A drone's electronics bay has a thin upright wall that drops from above over a 30 mm frame tube, through a notch open at the foot. This part closes the notch round the tube against spray and hose water. Take the bay's floor plate as z = 0 and its centre as the origin: the tube runs along y at x = 120, z = 17. The wall's outer face lies 140.5 from the centre, with its normal 30 degrees off the tube's axis, and is 2 thick. From x = 120 outward it turns a corner of radius 41. The notch has a radius of 16.3 round the tube, and its flanks flare by 1 a side down to the floor. A tube clamp ends at y = 63. Nothing but the wall's weight and its screws presses the joint, and 1,200 are needed a year.

The seal has to fill an arch with an open foot, so a plain ring won't do. I mould it in EPDM, which stands water and weather, as a collar with the notch's own outline.

- The bore is 29.3 on a 30 tube, so the collar grips by stretch and stays put while the wall comes down.
- The outline is 0.1 larger than the notch all round and reaches 0.1 below the floor plane. Stretched over the tube, the collar grows by another 0.3, so 1.7 of rubber has to go into the 1.3 between tube and notch. That is a squeeze of about a quarter, usual for solid rubber, but the wall's weight can't close it: the wall stands up on the rubber until its screws draw it down.
- The flared flanks keep the wall off the rubber for most of its way down. They flare by 1 in 17, so with 0.4 to squeeze they rub over the last 7, and the wall has to be pushed down by hand until its screws catch.
- It starts at y = 68, 5 clear of the clamp. The outer end follows the wall and its corner and stands 2 outside it, so almost the full wall thickness bears on rubber although the tube passes at a slant.

The model, in build123d:

```python
"""Tube seal left."""

import math
from build123d import *

FORK_R = 240
LOWER_Z, UPPER_Z = 461, 497
SIDE = FORK_R / 2  # from the centre to a frame tube
CLAMP_R = 17
PLATE_T = 2
MIDDLE_Z = LOWER_Z + CLAMP_R
SHELL_FLAT = 140.5
SHELL_CORNER = 41
SHELL_Z = MIDDLE_Z + PLATE_T
LIP_H = 45
NOTCH_R, NOTCH_FLARE = 16.3, 1
TUBE_SEAL_FLAT, TUBE_SEAL_START, TUBE_SEAL_BORE, TUBE_SEAL_SQUEEZE = SHELL_FLAT + 2, 68, 29.3, 0.1  # a rubber collar closes each notch round its tube
UP = (Align.CENTER, Align.CENTER, Align.MIN)
CUT = Mode.SUBTRACT


def polar(r, degrees):
    return r * math.cos(math.radians(degrees)), r * math.sin(math.radians(degrees))


def ring_of(r, count, first=0):
    return [polar(r, first + 360 * k / count) for k in range(count)]


def at(point, axis=(0, 0, 1)):
    """A place whose z runs along the axis."""
    return Plane(origin=point, z_dir=axis).location


def bar(d, start, end, mode=Mode.ADD):
    """A round bar, or with CUT a hole, between two points."""
    way = Vector(end) - Vector(start)
    with Locations(at(start, way)):
        Cylinder(d / 2, way.length, align=UP, mode=mode)


def outline(points, plane=Plane.XY, radius=0):
    with BuildSketch(mode=Mode.PRIVATE) as sketch:
        with BuildLine():
            Polyline(*points, close=True)
        make_face()
        if radius:
            fillet(sketch.vertices(), radius)
    return plane * sketch.sketch


def hexagon(flat, corner, z=0):
    """The hub's outline, with a corner forward."""
    return outline(ring_of(flat / math.cos(math.radians(30)), 6, 30), Plane.XY.offset(z), corner)


def eye(centre, radius, root_a, root_b):
    """A lug's side outline: a round eye, with straight flanks to two root points."""
    c, touch = Vector(centre), []
    for root, other in ((Vector(root_a), Vector(root_b)), (Vector(root_b), Vector(root_a))):
        swing = math.degrees(math.acos(radius / (root - c).length))
        ways = [(root - c).normalized().rotate(Axis.Z, s * swing) for s in (1, -1)]
        touch.append(c + min(ways, key=lambda w: w.dot(other - root)) * radius)
    crown = c + (c - (Vector(root_a) + Vector(root_b)) / 2).normalized() * radius
    with BuildSketch(mode=Mode.PRIVATE) as sketch:
        with BuildLine():
            Polyline(touch[0], root_a, root_b, touch[1])
            ThreePointArc(touch[1], crown, touch[0])
        make_face()
    return Plane.XZ * sketch.sketch


def notch(r, foot):
    return eye((SIDE, UPPER_Z - SHELL_Z), r, (SIDE - r - NOTCH_FLARE, foot), (SIDE + r + NOTCH_FLARE, foot))


with BuildPart() as seal:
    extrude(Pos(0, TUBE_SEAL_START) * notch(NOTCH_R + TUBE_SEAL_SQUEEZE, -TUBE_SEAL_SQUEEZE), 60, dir=(0, 1, 0))
    extrude(hexagon(TUBE_SEAL_FLAT, TUBE_SEAL_FLAT - SHELL_FLAT + SHELL_CORNER), LIP_H, both=True, mode=Mode.INTERSECT)
    bar(TUBE_SEAL_BORE, *[(SIDE, y, UPPER_Z - SHELL_Z) for y in (0, SHELL_FLAT)], CUT)

result = seal.part
```
